A bronze nut hangs under a machine table and runs on a lead screw whose height is fixed by the frame. The heights of table and screw add up differently on every machine, and a packing piece between nut and table has to take up the difference.

- Gap: nominally 1 mm, to be matched at assembly.
- Nut's top face: 27 mm along the screw, 48 mm across it. The table covers the front 43 mm of the 48; the nut's rear edge stands out 5 mm behind it.
- Two M8 screws pull the nut up against the table. They lie on the middle line, 13 and 31 mm from the face's front edge.
- The fitter reaches the gap only from the rear, and should not have to take the screws out to change the packing.
- The nut passes up to 14 N m about the screw's axis into the table.
- One per machine, 12 machines a year.

The shim is a fork. Its slot is 9 mm wide and open at the front edge, so the fitter loosens the two M8 screws and pushes the shim in from the rear, past both of them. The slot ends 6 mm beyond the second screw's centre, which leaves 2 mm to the screw.

The outline follows the nut's 27 x 48 mm face. That leaves a leg 9 mm wide on each side of the screws and a bridge 11 mm long behind them, about 960 mm² in all. The 14 N m about the screw's axis try to tip the nut front against rear. That way the shim bears on the table over 43 mm, from 13 mm ahead of the first M8 screw to 12 mm behind the second. To tip the nut over the table's rear edge, the torque would have to overcome both screws, at 30 and 12 mm from it: 14,000 / (30 + 12) = about 330 N each. A tightened M8 screw clamps with over 10 kN, so the nut cannot rock.

Laser-cut S235 sheet suits a flat piece that is needed in several thicknesses: the same outline is cut from each sheet, and the fitter picks from the set. The nominal piece is 1 mm thick. The outer corners have a radius of 1 mm.

CAD program (CadQuery, mm):

```python
"""Nut shim.

The front edge of the nut's top face lies at y = 198, its middle line at x = 0, and the face itself at z = 0. The screw runs along x."""

import cadquery as cq

METRIC = {4: (0.7, 4.5, 8, 7, 3), 5: (0.8, 5.5, 9.5, 8.5, 4), 6: (1, 6.6, 11, 10, 5), 8: (1.25, 9, 14.5, 13, 6),
          10: (1.5, 11, 17.5, 16, 8), 12: (1.75, 13.5, 20, 18, 10)}
NUT_L, NUT_Y, NUT_ROWS, SHIM_T = 27, (198, 246), (211, 229), 1

slot, (front, back) = METRIC[8][1], NUT_Y
base = cq.Workplane("XY", origin=(0, front, 0))
opening = (
    base.box(slot, NUT_ROWS[1] + 6 - front, SHIM_T, centered=(True, False, False), combine=False)
    .edges("|Z and >Y").fillet(3)
)
shim = (
    base.box(NUT_L, back - front, SHIM_T, centered=(True, False, False))
    .cut(opening)
    # the outer corners and the mouth of the slot
    .edges("|Z and (<Y or >Y)").fillet(1)
)

result = shim
```
